Front side member of an oven's belt conveyor.
- Datum: tunnel sill, mid-tunnel, belt centre; x to the exit, y outward to this side, z up.
- Rests on sills at x ±442.5; tunnel wall at y 270.
- Belt edge at y 250, top at z 67. Moving idler parts reach y 260.5.
- Drive bearing at x 778, z 47: a 22 mm ring passes through; two M6 bolts 53 mm apart, level. A jam pulls it with up to 150 N towards the entry.
- Idler axis at x -890. Its adjusting nuts, at x -852 to -843, z 47, are turned from the side with a spanner.
- Crumb drawers slide in from both ends, hanging by rims that reach y 245; their sides are at y 230.
- Cross members are welded to the inner face.
- 30 N of food at the entry tip.
- Hot in the tunnel, washed. 300 a year.

Only 9.5 mm lies between the idler parts and the tunnel wall, so the rail is a folded section of 1.5 mm stainless 304, passivated after welding. Its web has its outer face at y 263.

It stands 101 mm high, 34 mm above the belt, to keep food on. The top edge is hemmed outward, smooth for hands, and leaves 2.5 mm to the tunnel wall. A 32 mm foot turns inward; it rests on the sills and gives the drawers' rims 14 mm to slide on. Its ends are tapered 5 mm over 25 mm to lead the drawers in.

From x -839 to the entry tip the web is cut down to 24 mm, which opens the way for the spanner. There 30 N x 78 mm on about 230 mm³ gives 10 MPa.

The bearing hole is 26 mm, 2 mm clear of the ring all round.

The model, in CadQuery:

```python
"""Front rail. The origin is the brief's datum, but y points to the rear here, so the rail lies at negative y."""

import cadquery as cq

WALL = 1.5
CLEAR6 = 6.6
DRIVE_X, AXIS_Z = 778, 47
RAIL_X, RAIL_Y, RAIL_H, HEM, RAIL_FOOT = (-917, 831), 263, 101, 15, 32
NOTCH_X = -839
TONGUE_H = 24
BEARING_BOLTS = 53
BEARING_HOLE = 26
LEAD_IN = (25, 5)

y = -RAIL_Y
through = RAIL_Y + HEM

# folded sheet: foot, web and hem, folded outward
rail = (
    cq.Workplane("YZ", origin=(RAIL_X[0], 0, 0))
    .moveTo(y + RAIL_FOOT, 0)
    .lineTo(y + 2 * WALL, 0)
    .tangentArcPoint((y, 2 * WALL), relative=False)
    .lineTo(y, RAIL_H - 2 * WALL)
    .tangentArcPoint((y - 2 * WALL, RAIL_H - 2 * WALL), relative=False)
    .lineTo(y - 2 * WALL, RAIL_H - HEM)
    .lineTo(y - 3 * WALL, RAIL_H - HEM)
    .lineTo(y - 3 * WALL, RAIL_H - 2 * WALL)
    .tangentArcPoint((y + WALL, RAIL_H - 2 * WALL), relative=False)
    .lineTo(y + WALL, 2 * WALL)
    .tangentArcPoint((y + 2 * WALL, WALL), relative=False)
    .lineTo(y + RAIL_FOOT, WALL)
    .close()
    .extrude(RAIL_X[1] - RAIL_X[0])
)

# notch above the tongue
notch = (
    cq.Workplane("XZ")
    .moveTo(RAIL_X[0], TONGUE_H)
    .rect(NOTCH_X - RAIL_X[0], RAIL_H, centered=False)
    .extrude(through)
)
rail = rail.cut(notch)

# the foot's ends are tapered to lead the drawers in
for x, way in zip(RAIL_X, (1, -1)):
    lead_in = (
        cq.Workplane("XY")
        .polyline([
            (x, y + RAIL_FOOT),
            (x, y + RAIL_FOOT - LEAD_IN[1]),
            (x + way * LEAD_IN[0], y + RAIL_FOOT),
        ])
        .close()
        .extrude(2 * WALL, both=True)
    )
    rail = rail.cut(lead_in)

# bearing hole and its bolts
bearing = (
    cq.Workplane("XZ", origin=(DRIVE_X, 0, AXIS_Z))
    .circle(BEARING_HOLE / 2)
    .pushPoints([(-BEARING_BOLTS / 2, 0), (BEARING_BOLTS / 2, 0)])
    .circle(CLEAR6 / 2)
    .extrude(through)
)

result = rail.cut(bearing)
```
